- Where a robot's wiring leaves the turning frame, this part holds the bundle and shuts the opening.
- Frame side: a flat boss 84 mm across with a central bore of 54 mm, 10 mm deep. The iron round the bore can take threads.
- Cable side: a bought rubber barrier insert, 46 mm outside and 22 mm long. The cables, a bundle of 35.5 mm, are potted in it.
- The insert is pressed in from outside and must not slip inward.
- Load: the pull of the cables as the arm moves; no drive forces.
- Environment: coolant splash outside, a dry room inside that must stay dry.
- Quantity: 1,500 a year.

Every surface that matters here is round, so the collar is turned from 6061 bar and needs only two drilled holes besides.

A spigot of 53.9 mm, 8 mm long, centres it in the frame's bore and stops 2 mm short of the bottom, so that the flange seats first. The flange matches the boss at 84 mm and is 6 mm thick. Two M5 screws on a 70 mm circle are enough for cable pull, and their heads clear the neck by 2.7 mm.

The neck is 56 mm outside, which leaves a 5 mm wall round the 46 mm seat. The seat is 22 mm deep, the insert's full length. Behind it the bore narrows to 42 mm, a 2 mm ledge that keeps the insert from being pushed in, while the 35.5 mm bundle still passes freely. Sealant under the flange shuts the joint with the frame.

CAD program (CadQuery, mm):

```python
"""Cable collar."""

import cadquery as cq

CLEARANCE = {3: 3.4, 4: 4.5, 5: 5.5, 6: 6.6, 8: 9, 10: 11, 12: 13.5, 16: 17.5}  # ISO 273

WINDOW_D = 54

COLLAR_D = 84
COLLAR_FLANGE = 6
COLLAR_L = 18
COLLAR_GROMMET = (35.5, 46, 22)

spigot_r = (WINDOW_D - 0.1) / 2
flange_r = COLLAR_D / 2
neck_r = 56 / 2
bore_r = 42 / 2
grommet_r = COLLAR_GROMMET[1] / 2
grommet_z = COLLAR_L - COLLAR_GROMMET[2]
edge = 1
lip_edge = 0.8

# (radius, z) round the half section, its square outer edges chamfered as lead-ins
section = [
    (bore_r + edge, -8),
    (spigot_r - edge, -8),
    (spigot_r, -8 + edge),
    (spigot_r, 0),
    (flange_r - edge, 0),
    (flange_r, edge),
    (flange_r, COLLAR_FLANGE - edge),
    (flange_r - edge, COLLAR_FLANGE),
    (neck_r, COLLAR_FLANGE),
    (neck_r, COLLAR_L - edge),
    (neck_r - edge, COLLAR_L),
    (grommet_r + edge, COLLAR_L),
    (grommet_r, COLLAR_L - edge),
    (grommet_r, grommet_z),
    (bore_r + lip_edge, grommet_z),
    (bore_r, grommet_z - lip_edge),
    (bore_r, -8 + edge),
]

collar = cq.Workplane("XZ").polyline(section).close().revolve(360, (0, 0, 0), (0, 1, 0))

# Clearance holes for the M5 flange bolts
bolt_holes = (
    cq.Workplane("XY", origin=(0, 0, -1))
    .polarArray(70 / 2, 150, 360, 2)
    .circle(CLEARANCE[5] / 2)
    .extrude(COLLAR_FLANGE + 2)
)

result = collar.cut(bolt_holes)
```
